- Drives a land wheel of an amphibious robot from a small gearmotor.
- Mating gear: nylon, 26 teeth, module 1.5, 20 degrees, face 7 mm, with 0.4 mm end play. Centre distance 33 mm.
- Shaft: 4 mm diameter, with a flat 1.5 mm from its axis.
- Along the shaft there are 14.8 mm between a fixed plate and the turning spokes. The mating gear's face starts 2.2 mm from the plate.
- Torque: 0.2 N m rated, 0.6 N m at stall, at about 156 rpm, in both directions.
- It is splashed constantly and gets no grease.
- It must come off with a hand key, since the shaft's seal lies behind it.
- Two a year.

The centre distance fixes the ratio: 2 x 33 / 1.5 is 44 teeth, less 26 leaves 18. Acetal runs dry and wet against nylon and doesn't rust. The blank is turned and reamed in one chucking and then hobbed, so teeth and bore run true to each other.

A separate hub for the set screw would take up shaft length. I tap M3 straight through the toothed part, in the gap between two teeth. From the root to the bore there are 9.6 mm of material, enough for an 8 mm screw that bears on the flat and drives both ways. The gear is 7.5 mm wide, half a millimetre more than its mate.

The gap is narrower than the screw, so the hole nicks the roots of two teeth over 3 mm of their width. At stall the tooth force is 0.6 / 0.0135 = 44 N. On the 4 mm of face left there it gives 44 / (4 x 1.5 x 0.31) = 24 MPa, well below acetal's strength of about 60.

A chamfer at one end of the bore helps it on to the shaft.

The part in FreeCAD (millimetres):

```python
"""Pinion."""

import math
import FreeCAD as App
import Part
from FreeCAD import Vector

MODULE = 1.5
PINION_TEETH = 18
BACKLASH = 0.5
FACE_W = 7
SHAFT_D = 4
PINION_W, HALF_TOOTH, PINION_TIP = FACE_W + 0.5, 180 / PINION_TEETH, MODULE * (PINION_TEETH / 2 + 1)


def rod(d, at, way, length):
    """A round boss, or a hole, from a point along a direction."""
    return Part.makeCylinder(d / 2, length, Vector(*at), way)


X = Vector(1, 0, 0)
Z = Vector(0, 0, 1)
PINION_SCREW_WAY = App.Rotation(Z, HALF_TOOTH).multVec(-X)


def gear_outline(teeth):
    """Involute teeth at 20 degrees, the first on the x axis."""
    pitch = MODULE * teeth / 2
    base, root, tip = pitch * math.cos(math.radians(20)), pitch - 1.25 * MODULE, pitch + MODULE
    involute = lambda r: math.sqrt((r / base) ** 2 - 1) - math.acos(base / r)
    half = lambda r: (math.pi * MODULE - BACKLASH) / (4 * pitch) + involute(pitch) - involute(max(r, base))
    polar = lambda r, a: Vector(r * math.cos(a), r * math.sin(a), 0)
    radii, step = [base + (tip - base) * k / 4 for k in range(5)], 2 * math.pi / teeth
    edges = []
    for a in (k * step for k in range(teeth)):
        sides = []
        for s in (-1, 1):
            line = Part.makeLine(polar(root, a + s * half(root)), polar(base, a + s * half(base)))
            flank = Part.BSplineCurve()
            flank.interpolate([polar(r, a + s * half(r)) for r in radii])
            sides.append([line, flank.toShape()])
        top = Part.makeLine(polar(tip, a - half(tip)), polar(tip, a + half(tip)))
        gap = Part.makeLine(polar(root, a + half(root)), polar(root, a + step - half(root)))
        edges += [*sides[0], top, *reversed(sides[1]), gap]
    return Part.Face(Part.Wire(edges))


def make_pinion():
    pinion = gear_outline(PINION_TEETH).extrude(Z * PINION_W)
    pinion = pinion.cut(rod(SHAFT_D, (0, 0, 0), Z, PINION_W))
    pinion = pinion.cut(rod(3, (0, 0, PINION_W / 2), PINION_SCREW_WAY, PINION_TIP))  # tapped M3, between two teeth
    return pinion.cut(Part.makeCone(SHAFT_D / 2 + 0.5, SHAFT_D / 2 - 0.5, 1))


result = make_pinion()
Part.show(result)
```
